- Separates a 50 mL tube from the magnets beside it and keeps spills away from them.
- Datum: tube axis at the housing's floor, z up, y rearward.
- Tube: up to 30 mm across, in a standard 30.4 mm hole, open to the front.
- Magnet faces: x ±16 mm, parallel to the axis, z 16.5 to 96.5 mm. The closer they are to the tube, the better.
- Housing: a raised floor 30.3 mm wide with a half-round back, to be wrapped. The front wall's inner face is at y -9.7 mm and leans forward 0.5 degree; its window is up to 27.2 mm wide. Side walls at x ±23.2 mm.
- Lid: underside at z 99 mm, with a lip of 15.75 mm inner radius reaching down to z 97.5 mm.
- No load beyond a tube rubbing. Wiped with detergent or ethanol.
- 2,000 needed yearly.

Between the 30.4 mm hole and each magnet there is 0.8 mm. A moulded wall could not live there: over 99 mm of height, 0.5 degree of draft alone uses 0.86 mm. Sheet needs no draft, so the liner is 0.5 mm ABS, cut flat and bent hot over a form. It leaves 0.3 mm to the magnets and stays parallel to them.

The section is a half-round back with straight sides that open forward, 30.4 mm inside. At the front the sides turn outward into flanges that reach x ±22 mm. They follow the front wall's slant and give a broad bonding face on each side of the window. The bends have a 1 mm inner radius.

The height is 98.8 mm. The top enters the lid's lip by 1.3 mm and stops 0.2 mm short of the lid, so the liner never holds the lid off its seat.

The part in build123d (millimetres):

```python
"""Liner. Its origin is on the tube's axis at the tower's floor; its flanges lie on the inside of the front wall."""

from math import radians, tan
from build123d import *

PLAY = 0.2
TOWER_D = 32.5
TOWER_H = 104
FRONT = 11.5
SKIN, FLOOR_Z, DRAFT, GLUE = 1.8, 5, 0.5, 0.05
SLOPE = tan(radians(DRAFT))
BORE_D = 30.4  # tube 50 hole
LINER_T, LINER_R, FLANGE_X = 0.5, 1, 22
LINER_H = TOWER_H - FLOOR_Z - PLAY
UP = (Align.CENTER, Align.CENTER, Align.MIN)
FORWARD = (Align.CENTER, Align.MAX)


def well_outline(grow=0):
    """A U round the tube that opens to the front."""
    with BuildSketch() as outline:
        Circle(BORE_D / 2 + grow)
        Rectangle(BORE_D + 2 * grow, TOWER_D, align=FORWARD)
    return outline.face()


wall = Plane((0, SKIN + GLUE - FRONT, -FLOOR_Z), x_dir=(1, 0, 0), z_dir=(0, 1, SLOPE))
with BuildPart() as liner:
    Box(2 * FLANGE_X, 2 * FRONT, LINER_H, align=UP)
    split(bisect_by=wall.offset(LINER_T), keep=Keep.BOTTOM)
    extrude(well_outline(LINER_T), amount=LINER_H)
    extrude(well_outline(), amount=LINER_H, mode=Mode.SUBTRACT)
    split(bisect_by=wall)
    for x, radius in ((BORE_D / 2 + LINER_T, LINER_R), (BORE_D / 2, LINER_R + LINER_T)):
        fillet([e for e in liner.edges() if e.length > LINER_H / 2 and e.center().Y < -1 and abs(abs(e.center().X) - x) < 0.01], radius)

result = liner.part
```
